Two 12 V traction batteries ride in a steel tray that people pull out by hand. Their terminals and a 400 A fuse link are live at all times, so they need a cover that a dropped spanner can't bridge.

Take the middle of the tray's front edge as datum. The tray is 576 mm wide and 625 mm long, and the batteries' flat tops stand 4 mm above its walls. The terminals lie in a recess near one side, with everything live below the level of the tops. Two steel straps, 40 mm wide and 2 mm thick, go over the batteries at 193 and 476 mm from the front and down the outside of the tray. The tray leaves through an opening 610 mm wide, whose upper edge is 13 mm above the batteries. Thirty a year.

The cover must insulate, lie flat and come off when a battery is changed. A 2 mm sheet of polypropylene does all three: it doesn't conduct, it stands up to battery acid and it needs no tool at 30 a year, since the laser cuts it.

The batteries' tops carry it, so it needs no frame. At 580 × 624 mm it covers the tray and stands 2 mm over each side. That closes the 4 mm step between wall and battery from above, and it still passes the 610 mm opening.

The straps clamp it down, so it has no screws of its own. Where they turn down the tray's sides, the lid has four notches, 41 mm long and 4 mm deep. They let the straps lie against the tray and keep the lid from sliding. Lid and strap together add 4 mm of the 13 mm available.

The model, in CadQuery:

```python
"""Battery lid."""

import cadquery as cq

BATTERY = (561, 283, 125)  # 12 V 158 Ah front-terminal block, lying flat
TRAY_T = 4
TRAY_FRONT = -541.5
BATTERY_GAP = 3.5
POCKET_DEPTH = 48
BATTERY_Y = [TRAY_FRONT + POCKET_DEPTH + BATTERY_GAP + BATTERY[1] * k for k in (0.5, 1.5)]
TRAY_X, TRAY_BACK = BATTERY[0] / 2 + BATTERY_GAP + TRAY_T, BATTERY_Y[1] + BATTERY[1] / 2 + BATTERY_GAP + TRAY_T
STRAP_W = 40
STRAP_T = 2
BATTERY_LID_T = 2


def make_battery_lid():
    """Covers the posts and the fuse link; the straps stand in its notches.
    The origin lies 541.5 mm behind the middle of the tray's front edge, level with the lid's underside."""
    notches = (
        cq.Workplane("XY")
        .pushPoints([(s * (TRAY_X + STRAP_T), y) for s in (-1, 1) for y in BATTERY_Y])
        .rect(4 * STRAP_T, STRAP_W + 1)
        .extrude(BATTERY_LID_T)
    )
    return (
        cq.Workplane("XY", origin=(0, (TRAY_BACK + TRAY_FRONT) / 2, 0))
        .rect(2 * (TRAY_X + STRAP_T), TRAY_BACK - TRAY_FRONT - 1)
        .extrude(BATTERY_LID_T)
        .edges("|Z")
        .fillet(3)
        .cut(notches)
    )


result = make_battery_lid()
```
